Two upright plates, 52 mm apart, hold a tractor's top link on a mounted implement. Design one of them.

Datum: the front face of a cross bar, half way up it; forward and up are positive.

- The bar is 200 mm high with 12 mm corner radii; the plate's rear edge is welded to its face
- Top link pin: 25.4 mm, 430 mm forward and 70 mm down
- A 60 mm square strut comes up from outside and meets the plate's outer face 210 mm forward and 130 mm down; its mitred end is 60 mm wide and 120 mm high
- Pull at the pin: 20 kN a plate, 40 kN in jolts, mainly forward
- Outdoors; 40 a year

Pull at the pin runs almost straight back into the bar, so a flat plate in line with it does the work. Laser-cut S355, 15 mm thick, needs no bends and welds straight to bar and strut.

At the pin, 40 kN on 25.4 × 15 mm is 105 MPa of bearing pressure. The hole is 25.8 mm, for a pin that is pulled by hand. There are 37 mm of metal ahead of it, so tear-out stress is about 36 MPa.

The rear edge is 176 mm high, which is exactly the flat of the bar's face; any taller and the weld would run onto the corner radii. From there the plate tapers forward to the pin. Its lower edge drops to 205 mm below the datum, 15 mm under the strut's end, and runs level for about 50 mm on each side of the strut's middle, so there is room for a weld all round.

CAD program (CadQuery, mm):

```python
"""Mast plate. Own origin on the front bar's front face, half way up."""

import cadquery as cq

BAR_W = 100
BAR_WALL = 6
BAR_Z = 1110
STAGGER = 1380
FRONT_BAR_H = 200
FRONT_BAR_W = 120
FRONT_X = STAGGER + BAR_W / 2
SILL_Z = 430
HITCH_X = 1700
MAST_T = 15
MAST_H = 610
MAST_X = 1920
MAST_PIN = 25.4
STRUT = 60
PIN_PLAY = 0.4

reach, pin = MAST_X - FRONT_X - FRONT_BAR_W / 2, SILL_Z + MAST_H - BAR_Z
root, strut = FRONT_BAR_H / 2 - 2 * BAR_WALL, reach + HITCH_X - MAST_X

result = (
    cq.Workplane("XY")
    .polyline([
        (0, root),
        (0, -root),
        (strut - STRUT, -205),
        (strut + STRUT, -205),
        (reach + 50, pin - 45),
        (reach + 50, pin + 45),
    ])
    .close()
    .extrude(MAST_T)
    .edges("|Z").edges("<Y").fillet(30)
    .edges("|Z").edges(">X").fillet(40)
    .faces(">Z").workplane(origin=(reach, pin, 0))
    .hole(MAST_PIN + PIN_PLAY)
)
```
